We need the middle section of a servo case. It takes about 0.8 W from the motor while the servo holds a load, and passes the clamping force between the sections above and below.

Sizes in mm from the case centre, lower joint at z 0, upper joint at z 14.4:

- Neighbours' outline 39 x 20, each with a 0.6 mm O-ring that needs a flat face from 0.45 to 1.2 inside the outline
- Locating pegs Ø1.65 x 1.4 at (1.2, ±7.6), from both neighbours
- Motor can Ø17 at x 9.05, over the full height
- Potentiometer Ø11 at x −9.7, down to z 13.1, its ears reaching y ±7.5; wires and a capacitor fill the space under it
- Four 1.8 mm screws at (±16.95, ±7.45), passing through

The servo drops through a 41 x 21 mm chassis opening. Mud and splash reach the outside. Quantity: 10,000 a year.

Every hollow runs straight through, so one extruded section in aluminium 6063-T6 does nearly all the shaping. It is sawn, faced, bored, grooved and anodised.

The motor bore is 17.05 mm: 0.025 mm a side, which heat-conducting silicone fills. The end walls are 1.6 mm thick and give the O-rings a flat face. The lower joint is narrowest beside the bore, where the O-ring's face must run to 1.2 mm. A 0.3 mm lead-in on the bore would leave 1.175 mm of flat, so it is 0.2 mm, which leaves 1.275 mm.

The screw channels open into the neighbouring rooms. The section then has two hollows instead of six, and the die needs no slender cores for 2.2 mm holes. The two peg holes are drilled, 1.8 mm.

On each long face a band stands 0.2 mm proud, which makes the width 20.4 mm and leaves 0.3 mm a side in the opening. Four 90° grooves, 0.7 mm deep, divide it into five ribs. Each groove turns 1.4 mm of surface into 2.0 mm, about 16% more face in all. At the groove bottoms 0.98 mm of wall remains beside the bore.

The model, in build123d:

```python
"""Heat sink. Heights count from the underside of the servo's case: the lower joint is at z 4.6, the upper at 19."""

from build123d import *

CASE_L, CASE_W, CASE_R = 39, 20, 0.8
SINK_WALL = 1.6
SEAM = 0.15
Z_SINK = 4.6
Z_DECK = 19.0
MESH_1 = (0.3, 9, 46, 0.06)
MESH_4 = (0.5, 10, 32, 0.05)


def centres(mesh):
    return mesh[0] * (mesh[1] + mesh[2]) / 2


X_OUT = -9.7
X_CENTRE = X_OUT + centres(MESH_4)
X_MOTOR = X_CENTRE + centres(MESH_1)
EDGE = 0.1  # margin for picking the corners to be rounded
SCREW_X, SCREW_Y = 16.95, 7.45
CORNERS = [(sx * SCREW_X, sy * SCREW_Y) for sx in (-1, 1) for sy in (-1, 1)]
PEGS = [(1.2, -7.6), (1.2, 7.6)]
PEG_HOLE = 1.8
RIB_COUNT, RIB_PITCH, RIB_W, RIB_H, RIB_L = 5, 2.7, 1.3, 0.2, 37.4
RIB_BAND = (RIB_COUNT - 1) * RIB_PITCH + RIB_W
Z_RIBS = [(Z_SINK + Z_DECK + side * RIB_BAND) / 2 for side in (-1, 1)]
GROOVE_DEPTH = (RIB_PITCH - RIB_W) / 2  # a 90 degree vee
Z_GROOVES = [Z_RIBS[0] + RIB_W + GROOVE_DEPTH + k * RIB_PITCH for k in range(RIB_COUNT - 1)]
CHANNEL_D, CHANNEL_POST = 2.2, 2.4
X_SENSOR_ROOM, END_ROOM_L, SINK_R = -0.5, 3.2, 0.25
MOTOR_BORE = 17.05  # a slip fit on the can, which is bonded in with heat-conducting silicone
LEAD_IN = 0.2  # of the motor bore; it leaves the lower O-ring its flat face
CUT = Mode.SUBTRACT


def level(z):
    return Plane.XY.offset(z)


def discs(d, z, places=((0, 0),), x=0):
    with BuildSketch(level(z)) as sketch:
        with Locations(*[(x + px, py) for px, py in places]):
            Circle(d / 2)
    return sketch.sketch


def heat_sink_section(bore, z=0):
    """The extruded section, without its ribs: sensor room, motor pocket, end room and four open screw channels."""
    x_end = CASE_L / 2 - SINK_WALL
    with BuildSketch() as rooms:
        with Locations((X_SENSOR_ROOM, 0)):
            Rectangle(x_end + X_SENSOR_ROOM, 2 * (SCREW_Y - CHANNEL_POST), align=(Align.MAX, Align.CENTER))
            Rectangle(SCREW_X - CHANNEL_POST + X_SENSOR_ROOM, CASE_W - 2 * SINK_WALL, align=(Align.MAX, Align.CENTER))
        with Locations((x_end, 0)):
            Rectangle(END_ROOM_L, 2 * (SCREW_Y - CHANNEL_POST), align=(Align.MAX, Align.CENTER))
        with GridLocations(2 * SCREW_X, 0, 2, 1):
            Rectangle(2 * (x_end - SCREW_X), 2 * SCREW_Y)
        with Locations(*CORNERS):
            Circle(CHANNEL_D / 2)
        with Locations((X_MOTOR, 0)):
            Circle(bore / 2)
        fillet(rooms.vertices().filter_by(lambda v: abs(v.Y) > 1 and (v.X < X_SENSOR_ROOM + EDGE or abs(v.Y) > SCREW_Y - CHANNEL_POST + EDGE)), SINK_R)
    with BuildSketch(level(z)) as section:
        RectangleRounded(CASE_L, CASE_W, CASE_R)
        add(rooms.sketch, mode=CUT)
    return section.sketch


with BuildPart() as sink:
    extrude(heat_sink_section(MOTOR_BORE, Z_SINK), Z_DECK - Z_SINK)
    chamfer([edge for face in sink.faces().filter_by(Axis.Z) for edge in face.outer_wire().edges()], SEAM)
    # a raised band on each long face, which the grooves part into five ribs
    with BuildSketch(Plane.YZ):
        face, crest = CASE_W / 2, CASE_W / 2 + RIB_H
        Polygon((face, Z_RIBS[0] - RIB_H), (crest, Z_RIBS[0]), (crest, Z_RIBS[1]), (face, Z_RIBS[1] + RIB_H), align=None)
        mirror(about=Plane.YZ)
    extrude(amount=RIB_L / 2, both=True)
    with BuildSketch(Plane.YZ):
        with Locations(*[(side * crest, z) for side in (-1, 1) for z in Z_GROOVES]):
            RegularPolygon(GROOVE_DEPTH, 4)
    extrude(amount=CASE_L, both=True, mode=CUT)
    extrude(discs(MOTOR_BORE + 2 * LEAD_IN, Z_SINK, x=X_MOTOR), LEAD_IN, taper=45, mode=CUT)
    extrude(discs(PEG_HOLE, Z_SINK, PEGS), Z_DECK - Z_SINK, mode=CUT)

result = sink.part
```
